- A small ledge on a delivery robot's side frame, on which one side of a tray rests.
- Datum: the face of a rivet nut in the frame, level with the tray's underside; y toward the tray, z up.
- The nut's M4 thread is at z -7. The screw's head is 7.6 mm wide and is driven from the tray's side, before the tray is there.
- The tray's 4 mm rim rests from y 1.5 to 5.5. An M4 stud points down from the tray at y 19, up to 1.5 mm off its place; its nut has a 10 mm flange.
- Worst load: 500 N down through the rim, when a guest leans on a front corner of the tray.
- It may hang no more than 15 mm below the tray, since dishes stand underneath.
- 1,800 a year.

At 1,800 a year this should be a cut-off and two holes. An extruded angle of aluminium 6063, 2 mm thick, gives the ledge and the screwed leg at once; it is sawn into 16 mm lengths and drilled.

The tray rests on the 30 mm leg, which reaches past the stud at 19 mm and leaves a full seat for its nut. A 7 mm hole gives the M4 stud its 1.5 mm of play all round. The other leg hangs 12 mm down, just enough for the screw head, and has a 5 mm hole.

The rim bears close to the heel, so little bending arises: 500 N x 2.5 mm = 1,250 N mm. At the screw hole, where 11 mm of width remain, that is about 170 MPa, close to the alloy's yield, so this load is to be tested. One screw is enough, because the tray's stud keeps the bracket from turning.

CAD program (CadQuery, mm):

```python
"""Tray bracket. A length of angle, drawn upside down, so that it lies on the long leg that carries the tray; origin on its heel, y toward the tray, z down as fitted."""

import cadquery as cq

BRACKET_T = 2
ANGLE_L, ANGLE_H, ANGLE_W, FIX_DROP = 16, 12, 30, 7
STUD_HOLE, STUD_IN = 7, 19  # the trays' M4 studs have 1.5 of play all round
WIDE = {4: 5, 5: 6.5, 6: 7.5}  # wide clearance holes, by screw thread

t = BRACKET_T
bracket = (
    cq.Workplane("YZ")
    .polyline([(0, 0), (ANGLE_W, 0), (ANGLE_W, t), (t, t), (t, ANGLE_H), (0, ANGLE_H)])
    .close()
    .extrude(ANGLE_L / 2, both=True)
    .cut(cq.Workplane("XZ").moveTo(0, FIX_DROP).circle(WIDE[4] / 2).extrude(-t))
    .cut(cq.Workplane("XY").moveTo(0, STUD_IN).circle(STUD_HOLE / 2).extrude(t))
)

result = bracket
```
